- Narrows the open side of a belt-driven linear module, so that a 120 mm disc lying flat can't pass into it.
- One strip lies on each of the module's two side profiles, which are 40 mm wide and 136 mm apart. Each has an 8 mm slot along its middle for sliding M6 nuts.
- Datum: the module's drive end. A 6 mm thick plate covers the profiles up to 98 mm; they end at 790 mm.
- A carriage arm runs through the opening. It reaches 23.3 mm to one side of the module's centreline and 20 mm to the other.
- Load: a hand pressing with 100 N on the free edge.
- Visible, indoors. 48 a year.

A 76 mm strip, flush with the profile's outer edge, reaches 36 mm into the opening. Two of them leave 64 mm, too narrow for a flat disc, and clear the carriage arm by at least 8.7 mm.

I make it from 6 mm 6061, level with the plate at the drive end. It starts 0.5 mm after that plate and runs to the profile's end, 691.5 mm in all. A hand's 100 N on the 36 mm overhang, spread over only 72 mm of length, gives 3,600 / 432 = 8 MPa.

The strip is laser-cut with three 6.6 mm holes over the slot. The nuts slide, so the holes need no close pitch. Its edges are broken on the mill while vacuum holds it, then it is powder-coated. Left and right are the same piece turned over.

The part in CadQuery (millimetres):

```python
"""Cover strip."""

import cadquery as cq

PROFILE_W = 40
PROFILE_L = 790
SKIN_T = 6
BEARING_PLATE_END = 98
STRIP_SCREWS = (160, 548, 760)
STRIP_W = 76
M6_CLEAR = 6.6


def make_cover_strip():
    start = BEARING_PLATE_END + 0.5
    return (
        cq.Workplane("XY")
        .box(STRIP_W, PROFILE_L - start, SKIN_T, centered=False)
        .translate((PROFILE_W / 2 - STRIP_W, start, 0))
        .cut(
            cq.Workplane("XY")
            .pushPoints([(0, y) for y in STRIP_SCREWS])
            .circle(M6_CLEAR / 2)
            .extrude(SKIN_T)
        )
    )


result = make_cover_strip()
```
